- Links two neighbouring leg braces to the sliding collar of a folding stool. Datum: the column's axis; the two legs point 60° to either side of this part's centre line.
- It is fixed for good to a steel sleeve, 32 mm outside and 25 mm long.
- Each brace is 4 mm thick and turns on a 6 mm rivet, 32 mm from the axis and square to the leg's plane. This part holds one side of each brace, with its face 2.2 mm from that plane.
- When the stool is folded, leg strips pass 13 mm to either side of each leg's plane.
- Load: up to 410 N outward along the leg at one rivet.
- Visible; sweat and damp.
- 40,000 a year, two per stool.

One strip of 2 mm S355 does the job: an arc that lies on the sleeve, with an ear turned outward at each end. At this number it is blanked, pierced and formed in a press, then welded on and chromed with the collar.

The arc hugs the sleeve over 68°. From there the sheet runs straight off and bends into the ear, so the pull acts 4.25 mm from the point where the sheet leaves the sleeve. That bends it with 410 × 4.25 / 12.7 = 137 MPa, well inside S355.

The strip is 19 mm wide and the ears end in a 9.5 mm radius, which leaves over 6 mm of metal around each 6.3 mm hole. Inside bends are 2 mm, one thickness, so the sheet doesn't crack. Both ends are alike, so the part fits either way up.

CAD program (OpenSCAD, mm):

```openscad
// Lower segment.

$fn = 96;

BRACE_T = 4;
BAND_W = 19;
BAND_T = 2;
BAND_R = 2;
LOWER_D = 32;
LOWER_PIVOT = 32;
LOWER_WRAP = 68;
EAR_GAP = BRACE_T + 0.4;
EAR_HOLE = 6.3;
eps = 0.01;

function polar(length, angle, center = [0, 0]) =
    center + length * [cos(angle), sin(angle)];

// A point given along and across the ear that points to 60 degrees.
function ear_point(along, across) = polar(across, 150, polar(along, 60));

// Points on an arc, both ends included.
function arc(r, from, to, center = [0, 0]) =
    let (steps = ceil(abs(to - from) * $fn / 360))
    [for (i = [0 : steps]) polar(r, from + (to - from) * i / steps, center)];

// Half of the band, from the middle of the wrap to the tip of the ear
module half_band(bore, wrap, gap, pivot) {
    r = (bore + BAND_T) / 2;
    lean = 60 - wrap / 2;
    r_in = r - BAND_T / 2;
    r_out = r + BAND_T / 2;
    half = wrap / 2;
    tip = pivot + BAND_W / 2 + eps;

    // The bend between the wrap and the ear
    ear_r = BAND_R + BAND_T / 2;
    drop = (gap + BAND_T) / 2 + ear_r;
    bend = ear_point((r + ear_r - drop * sin(lean)) / cos(lean), -drop);
    bend_in = BAND_R;
    bend_out = BAND_R + BAND_T;
    start = 180 + half;
    end = 150;

    polygon(concat(
        arc(r_in, 0, half),
        arc(bend_out, start, end, bend),
        [ear_point(tip, -gap / 2), ear_point(tip, -gap / 2 - BAND_T)],
        arc(bend_in, end, start, bend),
        arc(r_out, half, 0)
    ));
}

// Cuts the end of the band to a round ear and opens its rivet hole.
module ear_cut(gap, pivot) {
    rivet = ear_point(pivot, -(gap + BAND_T) / 2);
    translate(rivet)
        rotate([90, 0, 60])
            linear_extrude(2 * BAND_T, center = true) {
                difference() {
                    translate([0, -BAND_W / 2 - eps])
                        square([BAND_W / 2 + 2 * eps, BAND_W + 2 * eps]);
                    circle(d = BAND_W);
                }
                circle(d = EAR_HOLE);
            }
}

// A third of a collar, with a round ear at each end.
module segment(bore, wrap, gap, pivot) {
    difference() {
        linear_extrude(BAND_W, center = true)
            for (side = [0, 1])
                mirror([0, side])
                    half_band(bore, wrap, gap, pivot);

        for (side = [0, 1])
            mirror([0, side, 0])
                ear_cut(gap, pivot);
    }
}

segment(LOWER_D, LOWER_WRAP, EAR_GAP, LOWER_PIVOT);
```
